- Role: joins a robot's forearm to its tool drive, and is held level by a tie rod.
- Datum: wrist pivot in the forearm's mid-plane; x forward, y up, z right.
- Pivot shaft: 50 mm on the left, 60 mm on the right; bearing stack from z = −54 to 54; nut at −96, head just beyond 122.
- Tool drive: vertical axis at x = 220, tool face at y = −251. Reducer body 145 mm, flange 190 mm seated 82 mm above the tool face, eight M8 on a 172 mm circle.
- Tie rod: 30 mm pin at (245, 206), gripping 40 mm; rod eye starts at z = 140, its centre at 170.
- Hoses and cables: a mast on the web's left face, by two M8 at (284, 102) and (278, 138); on pads at z = 122, a stay by two M8 30 mm apart about (220, −128), and a clamp by two M6 33 mm apart about (108, −62).
- The drive's grease plug is reached through the bowl, 111 mm above the tool face, in front and 11° to the left.
- The forearm, within z = ±61, and ±52 near the pivot, swings from behind over the top to 60° above level in front.
- Loads: 110 kg payload; 12 kN from the rod; 650 N m tool torque.
- Light weight matters; 300 a year.

The forearm swings right over the tool drive, so nothing may join pivot and rod pin in the middle. The link is a web on the right, 20 mm thick from z = 98 to 118, which leaves 37 mm beside the forearm. Two ears reach down from the pivot to a round bowl for the reducer.

This mass hangs at the arm's far end, so A356 is chosen; iron would weigh over two and a half times as much. Sand casting with cores forms fork and bowl together.

The rod pulls 62 mm beside the web's middle. Where the web leaves the lug it is about 105 mm wide: 12 kN × 62 mm / 7000 mm³ = 106 MPa. That calls for the T6 heat treatment, which yields near 165, and a proof test.

The reducer's M8 threads run through 24 mm, three diameters, because aluminium threads are weak. A window lightens the web.

CAD program (build123d, mm):

```python
"""Wrist housing."""

import math
from collections import namedtuple
from functools import cache
from build123d import *

HAND_OUT, HAND_DOWN = 220, 251
FRONT_LIMB = 320
FRONT_ANGLE = 40
FRONT_ROD_Z = 170
LUG = 40  # thickness of a lug that carries a tie rod
DRAFT = 2
STOCK = 3  # on machined faces
LEAD_IN = 0.8
MILLED_PLAY = 0.15  # on a bore that is too large for the boring head and takes a bought spigot
PITCH = {3: 0.5, 4: 0.7, 5: 0.8, 6: 1, 8: 1.25, 10: 1.5, 12: 1.75, 16: 2, 20: 2.5, 24: 3}
ZERO_PIN = 10  # at an axis's zero a gauge pin enters reamed holes in both its links, and the encoder is set
TOOLING_HOLE = 10  # castings are screwed to the machine's table through these
WRIST_EAR_R, WRIST_EAR_IN, WRIST_LEFT, WRIST_RIGHT = 54, 57, -96, 122
WRIST_PLATE = (98, 118)
BOWL_FLOOR, BOWL_RIM, BOWL_R = 58, 186, 116
TOOL_FACE = 30  # the reducer's output above the tool face
Reducer = namedtuple("Reducer", "body flange seat back spigot carrier tail length pcd bolts bolt out_pcd out_bolts out_bolt bore motor_face ratio")
HAND_REDUCER = Reducer(145, 190, 52, 68, 145, 124, 118, 80, 172, 8, 8, 98, 8, 8, 38, 98, 57)
HAND_PLUG_ANGLE, HAND_PLUG_Z = 11, 81
Pivot = namedtuple("Pivot", "bore outer wide cup land spacer collar seal half")
WRIST_PIVOT = Pivot(50, 80, 20, 15.5, 73, 57, 60, 8, 52)  # 32010
ROD_PIVOT = Pivot(30, 55, 17, 13, 49, 36, 40, 7, 28)  # 32006
Clamp = namedtuple("Clamp", "bore span high")
ARM_CLAMP = Clamp(18, 33, 36)
LEAN = math.tan(math.radians(DRAFT))


def polar(r, angle):
    return r * math.cos(math.radians(angle)), r * math.sin(math.radians(angle))


def circle_of(d, count, start=0):
    return [polar(d / 2, start + 360 * k / count) for k in range(count)]


def grid(dx, dy, x=0, y=0):
    """The corners of a rectangle; two points if one side is nothing."""
    return sorted({(x + i * dx / 2, y + j * dy / 2) for i in (-1, 1) for j in (-1, 1)})


def above(z, frame=Plane.XY):
    """A face that looks up the frame's z."""
    return frame.offset(z)


def below(z, frame=Plane.XY):
    """A face that looks down the frame's z: its y runs the other way."""
    return Plane(frame.offset(z).origin, frame.x_dir, -frame.z_dir)


def flipped(spots):
    return [(x, -y) for x, y in spots]


def rounded(corners):
    """A face through corners (x, y) or (x, y, radius)."""
    points, ends, edges = [Vector(c[0], c[1]) for c in corners], [], []
    for k, (p, c) in enumerate(zip(points, corners)):
        u, v = (points[k - 1] - p).normalized(), (points[(k + 1) % len(points)] - p).normalized()
        r, half = c[2] if len(c) > 2 else 0, math.radians(u.get_angle(v)) / 2
        ends.append((p + u * r / math.tan(half), p + (u + v).normalized() * (r / math.sin(half) - r), p + v * r / math.tan(half)) if r else (p,))
    for k, arc in enumerate(ends):
        edges.append(Edge.make_line(ends[k - 1][-1], arc[0]))
        if len(arc) > 1:
            edges.append(Edge.make_three_point_arc(*arc))
    return Face(Wire(edges))


def belt(circles, grow=0):
    """The outline that runs anticlockwise round circles (x, y, r); a negative r is a hollow."""
    circles = [(Vector(x, y), r + grow) for x, y, r in circles]
    pairs = list(zip(circles, circles[1:] + circles[:1]))
    normals = [math.degrees(math.atan2((q - p).Y, (q - p).X) - math.acos((r - s) / (q - p).length)) for (p, r), (q, s) in pairs]
    edges = []
    for k, ((p, r), (q, s)) in enumerate(pairs):
        sweep = (normals[k] - normals[k - 1]) % 360 - (360 if r < 0 else 0)
        edges.append(Edge.make_three_point_arc(*[p + Vector(polar(r, normals[k - 1] + sweep * t)) for t in (0, 0.5, 1)]))
        edges.append(Edge.make_line(p + Vector(polar(r, normals[k])), q + Vector(polar(s, normals[k]))))
    return Wire(edges)


def slab(circles, z0, z1, parting, edge=0, grow=0, lean=LEAN):
    """A cast plate round the circles, widest at the parting, with rounded rims."""
    levels = sorted({z0, min(max(parting, z0), z1), z1})
    solid = Solid.make_loft([Pos(0, 0, z) * belt(circles, grow - lean * abs(z - parting)) for z in levels], ruled=True)
    rims = solid.edges().group_by(Axis.Z)
    return solid.fillet(edge, rims[0] + rims[-1]) if edge else solid


def spun(profile):
    """A body of revolution about z through (r, z) or (r, z, radius)."""
    return Solid.revolve(Plane.XZ * rounded(profile), 360, Axis.Z)


def boss(at, r, z0, z1, parting, edge=5, seam=0):
    """A round cast boss, widest where it is nearest the parting."""
    mid = min(max(parting, z0), z1)
    waist = [(r, mid)] if z0 < mid < z1 else []
    return Pos(*at) * Rot(0, 0, seam) * spun([(0, z0), (r - LEAN * (mid - z0), z0, edge), *waist, (r - LEAN * (z1 - mid), z1, edge), (0, z1)])


def oblong(x0, x1, y0, y1, r):
    return [(x0 + r, y0 + r, r), (x1 - r, y0 + r, r), (x1 - r, y1 - r, r), (x0 + r, y1 - r, r)]


def rod(d, z0, z1, at=(0, 0)):
    return Solid.make_cylinder(d / 2, z1 - z0, Plane((*at, z0)))


Holes = namedtuple("Holes", "name face spots d depth through pitch sink reamed", defaults=(True, 0, None, False))
Seat = namedtuple("Seat", "name face at d depth cored fit back behind", defaults=(0, 0, False, False, 0))


def tapped(name, face, spots, d, depth, through=False, pitch=None):
    return Holes(name, face, spots, d, depth, through, pitch or PITCH[d])


def drill_size(h):
    return round((h.d - h.pitch) * 20) / 20 if h.pitch else h.d - 0.3 * h.reamed


def drill_depth(h):
    """How deep the drill's full diameter goes."""
    return h.depth + (0.8 if h.through else 0.1 if h.reamed else 2 * h.pitch)


def drill(*tables):
    """Cuts the holes from the piece being built."""
    tools = []
    for h in tables:
        r, core, deep = h.d / 2, drill_size(h) / 2, drill_depth(h)
        mouth = [(h.sink[0] / 2, STOCK), (h.sink[0] / 2, -h.sink[1]), (r, -h.sink[1])] if h.sink else [(r, STOCK)]
        step = [(r, -h.depth), (core, -h.depth)] if core < r else []
        end = [(r, -deep), (0, -deep)] if h.through else [*step, (core, -deep), (0, -deep - core * math.tan(math.radians(31)))]
        tool = spun([(0, STOCK), *mouth, *end])
        tools += [h.face.location * Pos(*spot) * tool for spot in h.spots]
    add(tools, mode=Mode.SUBTRACT)


def machine(*seats):
    """Cuts round faces, recesses and bores from the piece being built; a fit gets its lead-in."""
    for s in seats:
        r, top = s.d / 2, 2 * STOCK
        mouth = [(r + LEAD_IN, top), (r + LEAD_IN, 0), (r, -LEAD_IN)] if s.fit else [(r, top)]
        add(s.face.location * Pos(*s.at) * spun([(0, top), *mouth, (r, -s.depth), (0, -s.depth)]), mode=Mode.SUBTRACT)


def stack(p):
    """Half the width of a pivot over its collars."""
    return p.half + 2


def fork_seats(name, p, at, r, left, right, cored=True):
    """A fork: the shaft's thick end slides in the right ear and clamps the bearings against the left one."""
    under = flipped([at])[0]
    return [Seat(f"{name} right face", above(right), at, 2 * r + 2, cored=(p.bore - 16) * cored),
            Seat(f"{name} right bore", above(right), at, p.collar, right - stack(p), (p.bore - 8) * cored, True),
            Seat(f"{name} left face", below(left), under, 2 * r + 2, cored=(p.bore - 16) * cored),
            Seat(f"{name} left bore", below(left), under, p.bore, -left - stack(p) + STOCK, (p.bore - 8) * cored, True, behind=p.collar),
            Seat(f"{name} thrust pad", above(-stack(p)), at, p.collar + 6, cored=p.bore, back=True)]


def zero_hole(face, at, depth, through=False):
    return Holes("zero hole", face, [at], ZERO_PIN, depth, through, reamed=True)


def thrust_pad(p, at):
    return rod(p.collar + 4, -stack(p) - 8, -stack(p) + 2, at)


def core_pin(at, d, z0, z1, parting):
    """The core of a bore, with its prints."""
    return boss(at, d / 2, z0 - 25, z1 + 25, parting, 0)


def clamp_spots(c, at, heading):
    dx, dy = polar(c.span / 2, heading + 90)
    return [(at[0] - dx, at[1] - dy), (at[0] + dx, at[1] + dy)]


FRONT_PIN = polar(FRONT_LIMB, FRONT_ANGLE)
ORIGIN = (0, 0)
HAND = Plane((HAND_OUT, -HAND_DOWN, 0), (1, 0, 0), (0, 1, 0))
HAND_SEAT = TOOL_FACE + HAND_REDUCER.seat
HAND_PLUG_FACE = Plane((*polar(HAND_REDUCER.flange / 2, HAND_PLUG_ANGLE), HAND_PLUG_Z), (0, 0, 1), (*polar(1, HAND_PLUG_ANGLE), 0))
HAND_ZERO, HAND_ZERO_Z = Plane.YZ.rotated((0, 0, 180)), (40, 72)  # the gauge has a pin for the tool flange and one for the bowl
WRIST_ARM = [(0, 0, 48), (165, -128, 52), (190, -98, 28)]
WRIST_WEB = [(0, 0, 42), (175, -122, 44), (285, -95, 36), (*FRONT_PIN, 38), (20, 235, -175)]
WRIST_WINDOW = [(190, -15, 28), (250, -15, 28), (228, 56, 26)]
WRIST_CLAMP_AT, WRIST_CLAMP_SLANT = (108, -62), -30
STAY_AT = (HAND_OUT, -128)
MAST_SCREWS = [(284, 102), (278, 138)]
WRIST_SEATS = [Seat("reducer flange seat", above(136, HAND), ORIGIN, HAND_REDUCER.flange + 2, 136 - HAND_SEAT, HAND_REDUCER.body - 8),
               Seat("reducer pilot", above(HAND_SEAT, HAND), ORIGIN, HAND_REDUCER.body + MILLED_PLAY, HAND_SEAT - BOWL_FLOOR - 4, HAND_REDUCER.body - 8, True),
               *fork_seats("pivot", WRIST_PIVOT, ORIGIN, WRIST_EAR_R, WRIST_LEFT, WRIST_RIGHT),
               Seat("stay pad", above(WRIST_RIGHT), STAY_AT, 60),
               Seat("lug face", above(FRONT_ROD_Z - stack(ROD_PIVOT)), FRONT_PIN, 72),
               Seat("pin bore", above(FRONT_ROD_Z - stack(ROD_PIVOT)), FRONT_PIN, ROD_PIVOT.bore, LUG + STOCK + 1, 0, True),
               Seat("pin head seat", below(FRONT_ROD_Z - stack(ROD_PIVOT) - LUG), flipped([FRONT_PIN])[0], 60)]
WRIST_HOLES = [tapped("reducer screws", below(BOWL_FLOOR, HAND), circle_of(HAND_REDUCER.pcd, HAND_REDUCER.bolts, 22.5), 8, HAND_SEAT - BOWL_FLOOR, True),
               Holes("way to the grease plug", above(13, Plane(above(TOOL_FACE, HAND).location * HAND_PLUG_FACE.location)), [ORIGIN], 14, 13),
               zero_hole(Plane(HAND.location * above(106, HAND_ZERO).location), (0, HAND_ZERO_Z[1]), 12),
               tapped("stay screws", above(WRIST_RIGHT), grid(30, 0, *STAY_AT), 8, 14),
               tapped("mast screws", above(WRIST_PLATE[1]), MAST_SCREWS, 8, 20, True),
               tapped("cable clamp", above(WRIST_RIGHT), clamp_spots(ARM_CLAMP, WRIST_CLAMP_AT, WRIST_CLAMP_SLANT), 6, 12)]
WRIST_TOOLING = [(95, 35), (140, -12), (250, 135)]  # clear of the web's strut and its hollow edge
WRIST_JIG = [Holes("tooling holes", above(WRIST_PLATE[1]), WRIST_TOOLING, 6, 20),
             *[Holes("tooling holes", face, grid(0, 148, 88 - HAND_OUT), TOOLING_HOLE, 77) for face in (above(HAND_DOWN + 8, HAND), below(HAND_DOWN - 144, HAND))]]


def wrist_bowl():
    return HAND * spun([(0, BOWL_FLOOR - 3), (105, BOWL_FLOOR + 1, 8), (108, 115, 150), (BOWL_R, 160, 60), (BOWL_R, BOWL_RIM, 6), (0, BOWL_RIM + 5)])


@cache
def wrist_skin():
    e, lug = WRIST_EAR_IN, FRONT_ROD_Z - stack(ROD_PIVOT)
    with BuildPart() as skin:
        add(slab(WRIST_WEB, *WRIST_PLATE, 106))
        add(slab(WRIST_WINDOW, WRIST_PLATE[0] - 1, WRIST_PLATE[1] + 1, 106, lean=-LEAN), mode=Mode.SUBTRACT)
        fillet(skin.edges().group_by(Axis.Z)[0] + skin.edges().group_by(Axis.Z)[-1], 5)
        add([slab(WRIST_ARM, WRIST_LEFT + 4, -e - 1, -e - 11, 8), slab(WRIST_ARM, e + 1, 112, 102, 8)])
        add([boss(ORIGIN, WRIST_EAR_R, WRIST_LEFT - STOCK, -e, -e - 11, 5, 135), boss(ORIGIN, WRIST_EAR_R, e, WRIST_RIGHT + STOCK, 106, 5, 135)])
        add([boss(FRONT_PIN, 32, 108, lug + STOCK, 0, 2), boss(STAY_AT, 26, 108, WRIST_RIGHT + STOCK, 0, 2), boss(WRIST_CLAMP_AT, 30, 108, WRIST_RIGHT, 0, 2)])
        add([wrist_bowl(), thrust_pad(WRIST_PIVOT, ORIGIN)])
        add(slab(oblong(HAND_OUT - 36, HAND_OUT + 36, -140, -76, 8), -BOWL_R - 1, -92, -92, 2))  # takes the rating plate, and rests on the mill's table
    return skin.part


def wrist_room():
    g = HAND_REDUCER
    return [HAND * spun([(0, 15), (g.body / 2 + 3, 19), (g.body / 2 + 3, BOWL_FLOOR + 4), (g.body / 2 - 4, BOWL_FLOOR + 7), (g.body / 2 - 4, HAND_SEAT + STOCK),
                         (g.flange / 2 - 2, HAND_SEAT + STOCK), (g.flange / 2 - 2, 130), (97, 136), (97, BOWL_RIM + 30), (0, BOWL_RIM + 35)]),
            core_pin(ORIGIN, WRIST_PIVOT.bore - 2, WRIST_LEFT, WRIST_RIGHT, 0)]


with BuildPart() as wrist:
    add(wrist_skin())
    add(wrist_room(), mode=Mode.SUBTRACT)
    machine(*WRIST_SEATS)
    drill(*WRIST_HOLES, *WRIST_JIG)

result = wrist.part
```
